- When a ladder's rung lands on the bracket below, this lever must turn that push into a pull on a lock pin. Unfolded, it shows from below that the pin is out, by at least 8 mm.
- Datum: its pivot axis, 21 mm from the rung's end. Notches 4.25 mm across and 31 mm long hold the pivot from above; the rung's floor, 2.05 mm below the axis, holds it from below.
- The floor is 1.4 mm thick. Its slot is 10.9 mm wide and runs from the rung's end to 6 mm past the axis.
- Pin: axis 15.7 mm above the datum, waist 5 mm in diameter and 5.2 mm long. The waist's centre moves from 4 mm outward (locked) to 4 mm inward (drawn).
- Landing surface when closed: 4.1 mm below the datum, outward of the pivot.
- Lightest case: 6 N of weight on the lever, 7.5 N of spring on the pin.
- 180,000 a year.

The lightest section sets the proportions: 6 N has to beat 7.5 N, so the lever must multiply. Its toe reaches 29 mm from the pivot, its fork only 16 mm. On landing, the toe's level distance is 22.6 mm and the fork's height 15.5 mm, so 6 N becomes about 8.7 N at the pin. The rest is for friction, and it is not much.

With a 16 mm arm, 8 mm of pin travel takes a swing of 29°. The toe then hangs 13.5 mm below the rung, and red acetal makes it plain to see. Folded, its flat sole lies on the landing surface.

The fork is two 2.5 mm cheeks with rounded 5 mm knobs, which roll in the pin's waist as the lever turns. Trunnions 30 mm long rest on the floor at both sides of the slot, so the lever needs no separate axle. It is moulded in one shot; one slide forms the channel between the cheeks.

The model, in CadQuery:

```python
"""Release lever. Bell crank about its trunnions, folded: the sole lands on the bracket below, and the fork draws the pin."""

import cadquery as cq
from math import asin, cos, degrees, radians, sin, sqrt, tan

TILT = 15  # the stiles' lean from upright; the treads are level
COS = cos(radians(TILT))
STACK = 33.5
DRAFT = 0.6
PLAY = 0.25
FIT = 0.05
RUNG_H = 31
RUNG_WALL = 1.4
BRACKET_H = STACK * COS
REVEAL = (BRACKET_H - RUNG_H) / 2
UNDERSIDE = -REVEAL - RUNG_H
FLOOR = UNDERSIDE + RUNG_WALL
TRAVEL = 8
FLANGE_D = 13
TRUNNION_D = 4
TRUNNION_L = 30
LEVER_W = 10.4
CHEEK = 2.5
KNOB_R = 2.5
ARM, TOE, HEEL, SOLE_T, OVERFOLD = 16, 29, 9, 3.5, 2.5
SWING = 2 * degrees(asin(TRAVEL / 2 / ARM))
KNOB = (-TRAVEL / 2, sqrt(ARM**2 - (TRAVEL / 2) ** 2))
PIVOT_Z = FLOOR + TRUNNION_D / 2 + FIT
LEVER_SOLE = -BRACKET_H - PIVOT_Z


def lever_channel():
    bottom = LEVER_SOLE + SOLE_T
    top = bottom + 3 * ARM
    half_w = (LEVER_W - 2 * CHEEK - PLAY) / 2
    half_top = half_w + 3 * ARM * tan(radians(DRAFT))
    return (
        cq.Workplane("YZ")
        .polyline([(-half_w, bottom), (half_w, bottom), (half_top, top), (-half_top, top)])
        .close()
        .extrude(3 * TOE / 2, both=True)
    )


def knob(angle):
    return (KNOB[0] + KNOB_R * cos(radians(angle)), KNOB[1] + KNOB_R * sin(radians(angle)))


heel = FLOOR - PIVOT_Z + (HEEL - 1) * tan(radians(OVERFOLD))
outline = (
    cq.Workplane("XZ")
    .moveTo(*knob(0))
    .threePointArc(knob((180 + SWING) / 2), knob(180 + SWING))
    .polarLine(FLANGE_D / 2, SWING - 90)
    .lineTo(-KNOB_R, 2)
    .lineTo(-HEEL, 2)
    .lineTo(-HEEL, heel)
    .lineTo(-KNOB_R, heel)
    .lineTo(0, LEVER_SOLE)
    .lineTo(TOE, LEVER_SOLE)
    .lineTo(TOE, 0.5)
    .lineTo(KNOB[0] + KNOB_R, KNOB[1] - KNOB_R - 0.8)
    .close()
    .val()
)
outline = outline.fillet2D(2, cq.Workplane(obj=outline).vertices(">X").vals())
outline = outline.fillet2D(1, cq.Workplane(obj=outline).vertices("<X").vals())

# half the lever, drafted from the middle plane to its flank with sharp inner corners
flank = outline.offset2D(-LEVER_W / 2 * tan(radians(DRAFT)), "intersection")[0]
flank = flank.moved(cq.Location((0, -LEVER_W / 2, 0)))
half = cq.Solid.makeLoft([outline, flank], True)

trunnion = cq.Workplane("XZ").circle(TRUNNION_D / 2 + FIT).extrude(TRUNNION_L / 2, taper=DRAFT)

result = (
    cq.Workplane(obj=half)
    .union(trunnion)
    .mirror("XZ", union=True)
    .cut(lever_channel())
)
```
